Needed: the upright pivot on which a robotic mower's front caster fork swivels. 600 a year.

Heights are from the fork's top face.
- Fork: two 5 mm steel plates, one on the other, with a Ø20.3 hole through both. The pivot is fixed here for good.
- Bearings: two sealed ball bearings, 20 mm bore, 12 mm wide. The lower inner ring starts at 5 mm, the upper one at 106 mm, with a spacer between.
- Both inner rings and the spacer must be clamped together lengthwise, and come apart for service.
- A cap closes the housing at 135 mm.
- Worst load: a 40 mm kerb at full speed, taken as 950 N rearward and 950 N upward at the wheel's axle, which lies 75 mm behind the pivot and 154 mm below the fork's top.
- Outdoors, wet.

The kerb decides the steel. Bending peaks at the middle of the lower bearing, 165 mm above the wheel's axle: 950 × (165 + 75) = 228 N m. On a 20 mm shaft that is about 290 MPa. S235 would yield and S355 does not, so the bearing size can stay.

The corner where the journal meets the collar has a 0.5 mm radius, which clears the 0.6 mm corner of the bearing's inner ring. The kerb puts 950 × (159 + 75) = 222 N m on it, about 283 MPa before the notch is counted, and a sharp corner could crack under repeated kerbs. Even with the radius the notch counts about 1.8 times in fatigue: 283 × 1.8 is about 510 MPa, more than S355 bears without end. Kerbs at full speed must therefore stay rare, and the corner is checked for cracks whenever the bearings are changed.

The stem is turned from bar in one piece, 144 mm long. A 20 mm spigot fills the 10 mm of fork plate and is welded in. Above it a 26 mm collar, 5 mm high, carries the lower inner ring. The journal is 19.98 mm, so the bearings slide on by hand and the fork can be drawn out again.

The journal ends at 117.5 mm, half a millimetre below the top of the upper ring. A washer and thin nut on the M16 thread therefore clamp the rings and spacer, not the shoulder. The thread ends at 134 mm, just under the cap. Journal, thread and the collar's top face are masked when the fork is powder coated; paint under the lower ring would creep and slacken the clamp.

The model, in build123d:

```python
"""Caster stem. Its thin nut goes on with thread lock."""

from build123d import *

HEAVY = 5
SLEEVE_Z = 291
UPPER_BEARING = 101
FORK_Z = 286


def outline(points, plane=Plane.XY):
    """A face from corners (u, v) or (u, v, radius)."""
    face = Face(Wire.make_polygon([p[:2] for p in points]))
    for p in points:
        if len(p) > 2:
            face = face.fillet_2d(p[2], [face.vertices().sort_by_distance((*p[:2], 0))[0]])
    return plane * (face if face.normal_at().Z > 0 else -face)


def section(points):
    """A half section (radius, z) to revolve about Z."""
    return outline(points, Plane.XZ)


STEM_COLLAR, STEM_JOURNAL = SLEEVE_Z - FORK_Z, 9.99
STEM_SHOULDER, STEM_THREAD = STEM_COLLAR + UPPER_BEARING + 11.5, 16.5
STEM_ROOT = 0.5  # radius between collar and journal; the bearing's inner ring has a corner of 0.6
STEM_PROFILE = [(0, -2 * HEAVY), (9.5, -2 * HEAVY), (10, 0.5 - 2 * HEAVY), (10, 0), (13, 0), (13, STEM_COLLAR), (STEM_JOURNAL, STEM_COLLAR, STEM_ROOT), (STEM_JOURNAL, STEM_SHOULDER - 1),
                (9, STEM_SHOULDER), (8, STEM_SHOULDER), (8, STEM_SHOULDER + STEM_THREAD - 1.5), (6.5, STEM_SHOULDER + STEM_THREAD), (0, STEM_SHOULDER + STEM_THREAD)]

with BuildPart() as stem:
    revolve(section(STEM_PROFILE), Axis.Z)

result = stem.part
```
